Two flat cheeks form the upper arm of a desktop robot, and a forearm 20.8 mm wide swings between them at the elbow, where a bush's flange, 0.6 mm thick, stands on each side of it. This part keeps the cheeks' inner faces 22.2 mm apart at two places, 35.5 and 87 mm from the shoulder. At each, an M4 screw with a nut passes through 4.3 mm holes in both cheeks and clamps with about 500 N. The cheeks' outline leaves a 20 mm circle round each screw. Indoor use; 200 a year.

The length is set by the cheeks at 22.2 mm, which leaves the forearm 0.7 mm on each side: at the elbow, 0.6 mm for the flange and 0.1 mm of play. What remains free is the diameter. I take 12 mm: after the edge chamfers, a ring of 11.4 over 5.1 mm bears on each cheek, about 82 mm², so 500 N gives 6 MPa. That is low enough for PLA, and the wide face helps to keep the cheeks square to each other.

A plain tube could be sawn from bar, but a print costs less handling beside the rest of the arm. It is printed upright and solid, on a brim, so both end faces lie square to the bore and the clamp presses the layers together. The 4.3 mm hole has a lead-in of 0.4 mm at both ends, so the screw finds its way in from either side.

The model, in OpenSCAD:

```openscad
// Upper spacer.

$fn = 96;

T = 4.4;  // every flat link
FLANGE_T = 0.6;  // a bush's flange
END_PLAY = 0.1;  // the play on each side of an eye
GAP = FLANGE_T + END_PLAY;
FORE_IN = 6;
FORE_OUT = FORE_IN + T;
UPPER_IN = FORE_OUT + GAP;  // from the arm's middle plane to a cheek's inner face
M4_HOLE = 4.3;
LEAD_IN = 0.4;
UPPER_SPACER_D = 12;
CHAMFER = 0.3;
eps = 0.01;

// A through hole from z = 0 upward, with a lead-in at each mouth.
module bore(d, length) {
    r = d / 2;
    rotate_extrude()
        polygon([
            [0, -eps],
            [r + LEAD_IN + eps, -eps],
            [r, LEAD_IN],
            [r, length - LEAD_IN],
            [r + LEAD_IN + eps, length + eps],
            [0, length + eps]
        ]);
}

// A cylinder standing on z = 0, with both rims chamfered.
module chamfered_cylinder(d, length, c) {
    r = d / 2;
    rotate_extrude()
        polygon([
            [0, 0],
            [r - c, 0],
            [r, c],
            [r, length - c],
            [r - c, length],
            [0, length]
        ]);
}

d = UPPER_SPACER_D;
length = 2 * UPPER_IN;
hole = M4_HOLE;

difference() {
    chamfered_cylinder(d, length, CHAMFER);
    bore(hole, length);
}
```
